- Covers a gripper's two meshing gears from above and anchors the spring that closes the jaws.
- Datum: the palm's top face, midway between the gear axes; x forward.
- Gears: axes at (0, ±13.5), 30 mm across the tips, tops at z = 16.
- The palm is 10 mm thick, with 3.4 mm holes at (-17, ±23) for M3 x 14 screws from below.
- A coil spring, 18.6 mm outside, rises from the gear at (0, -13.5) into a separate 24 mm cap. The cap is turned to wind the spring, then drops two lugs, 4 mm wide and reaching 11.5 mm from the axis, into the cover.
- Spring torque on the cap: up to 0.47 N m.
- Used beside older people's hands; 2 a year.

A plate 2.4 mm thick covers both gears, 0.6 mm above them and 0.5 mm beyond their tips. Two 8 mm legs reach down to the palm. They pass the gear teeth by about 0.5 mm, so they could not be thicker.

A 19.5 mm hole lets the spring through. Notches at both sides of it catch the cap's lugs, so the spring's torque goes from cap to cover without relying on glue.

The legs stand 46 mm apart, so 0.47 N m becomes about 10 N on each. On a 16.6 mm leg, hollowed for a threaded insert, that is at most 3.6 MPa. This matters because the layers lie across the legs: I print the cover in PETG on its top face with the legs up, which needs no support and gives a smooth outside.

M3 inserts in the leg ends take the screws from under the palm and stand repeated opening. No screw head shows on top.

CAD program (build123d, mm):

```python
"""Gear cover, drawn from the wrist's axis: the brief's datum lies at (62, 0, -9) here."""

import math
from build123d import *

INSERT = {3: (4, 4), 4: (5, 6)}  # hole and length of a heat-set insert
GLUE = 0.2
WRIST_FLOOR = -9
GEAR_MODULE = 1.5
GEAR_TEETH = 18
GEAR_X = 62
GEAR_Y = GEAR_MODULE * GEAR_TEETH / 2
COVER_Z = 7.6
COVER_T = 2.4
COVER_LEGS = [(45, -23), (45, 23)]
SPRING_ROOM = 19.5
CAP_LUG = (4, 11.5)
ADD, CUT = Mode.ADD, Mode.SUBTRACT


def polar(radius, angle, start=(0, 0)):
    return (start[0] + radius * math.cos(math.radians(angle)), start[1] + radius * math.sin(math.radians(angle)))


def hull(*circles):
    """A band round circles (x, y, radius), given anticlockwise."""
    pairs = list(zip(circles, circles[1:] + circles[:1]))
    normals = [math.degrees(math.atan2(b[1] - a[1], b[0] - a[0]) - math.acos((a[2] - b[2]) / math.dist(a[:2], b[:2]))) for a, b in pairs]
    with BuildSketch() as band:
        with BuildLine():
            for k, (a, b) in enumerate(pairs):
                sweep_angle = (normals[k] - normals[k - 1]) % 360
                CenterArc(a[:2], a[2], normals[k - 1], sweep_angle)
                Line(polar(a[2], normals[k], a), polar(b[2], normals[k], b))
        make_face()
    return band.sketch


def level(z, on=Plane.XY):
    return on.offset(z)


def slab(outline, z0, z1, mode=ADD, on=Plane.XY):
    extrude(level(z0, on) * outline, amount=z1 - z0, dir=on.z_dir, mode=mode)


def block(x, y, z, mode=ADD):
    with Locations(tuple(sum(span) / 2 for span in (x, y, z))):
        Box(*(abs(span[1] - span[0]) for span in (x, y, z)), mode=mode)


def boss(d, z0, z1, at=((0, 0),), on=Plane.XY, mode=ADD):
    with Locations(level((z0 + z1) / 2, on)), Locations(*at):
        Cylinder(d / 2, abs(z1 - z0), mode=mode)


def bore(d, z0, z1, at=((0, 0),), on=Plane.XY):
    boss(d, z0, z1, at, on, CUT)


(wide, reach), top = CAP_LUG, COVER_Z + COVER_T
with BuildPart() as cover:
    slab(hull((*COVER_LEGS[0], 4), (GEAR_X, -GEAR_Y, 15.5), (GEAR_X, GEAR_Y, 15.5), (*COVER_LEGS[1], 4)), COVER_Z, top)
    boss(8, WRIST_FLOOR, COVER_Z, COVER_LEGS)
    bore(SPRING_ROOM, COVER_Z, top, [(GEAR_X, -GEAR_Y)])
    block((GEAR_X - reach - GLUE, GEAR_X + reach + GLUE), (-GEAR_Y - (wide + GLUE) / 2, -GEAR_Y + (wide + GLUE) / 2), (COVER_Z, top), CUT)
    bore(INSERT[3][0], WRIST_FLOOR, WRIST_FLOOR + 6, COVER_LEGS)

result = cover.part
```
